- Drives a blind's bead chain: 4.5 mm beads, 6 mm apart, on a 1.2 mm cord. Users swap it by hand, so it slips on and off.
- Shaft: 5.94 diameter with a flat 1.2 from the axis, over the last 11.5 mm.
- Depths from the shaft's end: bay floor at 9; in it a recess of 11 diameter, down to 11.8. A cover ring sits 0.6 beyond the shaft's end.
- A guide wall of radius 15.1 surrounds the lower half. The chain wraps that half and leaves straight up, either way round.
- Torque: 1.35 N m rated, 1.9 N m at the peak.
- The set is under yearly price pressure.
- One in each of 50,000 sets a year.

Twelve beads fit inside the guide wall: at 6 mm pitch their centres lie on a radius of 3 / sin 15° = 11.6 mm. Between neighbouring beads only 1.5 mm is free, too little for a full-width tooth with the cord running through. So I put six teeth on each side, staggered, with a 1.6 mm gap between the rows for the cord. Each tooth is a plate beside the beads with a rib that stands between two of them. The ribs flare by 18° and follow the path of a bead swinging out, so the chain leaves without a stripper.

The staggered rows let two mould halves interlock, with no slides. PA6-GF30 carries the torque on a moulded D bore. With the hub run on to 11.5 mm, into the recess, the flat bears 72 MPa at the peak; an 8 mm hub would bear 107. A ring pocket with four ribs avoids a thick core.

The model, in CadQuery:

```python
"""Fine chain wheel. For 4.5 beads at 6 pitch: twelve teeth on alternate sides; a bead lies between two of them, and the cord between the rows."""

import math
import cadquery as cq

RIB_DRAFT = 0.6
BEAD_PITCH = 12
WHEEL_WIDTH = 8
WHEEL_TEETH = 6
TOOTH_WIDTH = 5.4
WHEEL_HUB, WHEEL_POCKET, WHEEL_WEB, WHEEL_RIB = 8.4, 15, 2, 1.2
WHEEL_NOSE, WHEEL_LENGTH, WHEEL_PLAY = 10.4, 11.5, 0.04  # the hub runs on into the recess in the bay floor
FINE_DIAMETER, FINE_DRUM, FINE_ROOT = 28.4, 18, 4.4
FINE_PITCH, FINE_GAP, FINE_PLATE, FINE_SEAT, FINE_FLARE = BEAD_PITCH / 2, 1.6, 1.6, 2.18, 18
FINE_PITCH_RADIUS = FINE_PITCH / 2 / math.sin(math.pi / 2 / WHEEL_TEETH)
FINE_ROW = (WHEEL_WIDTH - FINE_GAP) / 2
SHAFT = 6
SHAFT_FLAT = 1.2


def d_shape(diameter, flat, z=0):
    """A circle with a flat on its -y side."""
    half = math.sqrt((diameter / 2) ** 2 - flat**2)
    return (
        cq.Workplane("XY", origin=(0, 0, z))
        .moveTo(-half, -flat)
        .lineTo(half, -flat)
        .threePointArc((0, diameter / 2), (-half, -flat))
        .close()
    )


def wheel_nose():
    """The hub's front end, which lengthens the flat that carries the torque."""
    return (
        cq.Workplane("XZ")
        .polyline([
            (0, WHEEL_WIDTH),
            (WHEEL_NOSE / 2, WHEEL_WIDTH),
            (WHEEL_NOSE / 2 - 0.05, WHEEL_LENGTH - 0.4),
            (WHEEL_NOSE / 2 - 0.45, WHEEL_LENGTH),
            (0, WHEEL_LENGTH),
        ])
        .close()
        .revolve(360, (0, 0), (0, 1))
    )


def wheel_hollows(pocket, first_rib, floor=WHEEL_WIDTH - WHEEL_WEB):
    """The D bore with its lead-in, and the ring pocket round the conical hub, crossed by four ribs."""
    hollows = (
        cq.Workplane("XZ")
        .polyline([(WHEEL_HUB / 2, 0), (pocket / 2, 0), (pocket / 2 - 0.1, floor), (WHEEL_NOSE / 2, floor)])
        .close()
        .revolve(360, (0, 0), (0, 1))
    )
    rib = (
        cq.Workplane("XY", origin=(0, 0, floor))
        .rect(2 * pocket, WHEEL_RIB + 0.1)
        .extrude(-floor, taper=RIB_DRAFT)
    )
    for angle in (first_rib, first_rib + 90):
        hollows = hollows.cut(rib.rotate((0, 0, 0), (0, 0, 1), angle))
    bore = d_shape(SHAFT + WHEEL_PLAY, SHAFT_FLAT + WHEEL_PLAY).extrude(WHEEL_LENGTH)
    lead_in = d_shape(SHAFT + 0.74, SHAFT_FLAT + 0.39, WHEEL_LENGTH).extrude(-0.4, taper=45)
    return hollows.union(bore).union(lead_in)


def fine_tooth():
    """A tooth of the fine wheel's back row: a plate beside the beads, and on it a rib that stands between two of them."""
    chord = FINE_PITCH_RADIUS * math.cos(math.pi / 2 / WHEEL_TEETH)
    tooth = (
        cq.Workplane("XY")
        .polyline([
            (FINE_DRUM / 2 - 0.5, -FINE_ROOT / 2),
            (FINE_PITCH_RADIUS, -TOOTH_WIDTH / 2),
            (FINE_DIAMETER / 2, -TOOTH_WIDTH / 2),
            (FINE_DIAMETER / 2, TOOTH_WIDTH / 2),
            (FINE_PITCH_RADIUS, TOOTH_WIDTH / 2),
            (FINE_DRUM / 2 - 0.5, FINE_ROOT / 2),
        ])
        .close()
        .extrude(FINE_ROW)
        .edges("|Z")
        .edges(">X")
        .fillet(1)
    )

    def at(radius, angle, along=0):
        """A point about the seated neighbour, moved along the tangent."""
        a = math.radians(angle)
        return (radius * math.cos(a) - along * math.sin(a), radius * math.sin(a) + along * math.cos(a))

    # each flank leaves room for a bead that swings in or out about its seated neighbour
    outer, inner = FINE_PITCH + FINE_SEAT, FINE_PITCH - FINE_SEAT
    swing = (
        cq.Workplane("XY", origin=(chord, -FINE_PITCH / 2, FINE_ROW))
        .moveTo(*at(outer, 90))
        .threePointArc(at(outer, 55), at(outer, 20))
        .threePointArc(at(FINE_PITCH, 20, -FINE_SEAT), at(inner, 20))
        .threePointArc(at(inner, 55), at(inner, 90))
        .threePointArc(at(FINE_PITCH, 90, FINE_SEAT), at(outer, 90))
        .close()
        .extrude(-(FINE_ROW - FINE_PLATE), taper=FINE_FLARE)
    )
    return tooth.cut(swing).cut(swing.mirror("XZ", (0, 0, 0)))


tooth = fine_tooth()
front_tooth = tooth.rotate((0, 0, 0), (1, 0, 0), 180).translate((0, 0, WHEEL_WIDTH))

wheel = cq.Workplane("XY").circle(FINE_DRUM / 2).extrude(WHEEL_WIDTH)
for i in range(WHEEL_TEETH):
    angle = i * 360 / WHEEL_TEETH
    wheel = wheel.union(tooth.rotate((0, 0, 0), (0, 0, 1), angle))
    wheel = wheel.union(front_tooth.rotate((0, 0, 0), (0, 0, 1), angle + 30))
wheel = wheel.union(wheel_nose()).cut(wheel_hollows(WHEEL_POCKET, 45))

result = wheel
```
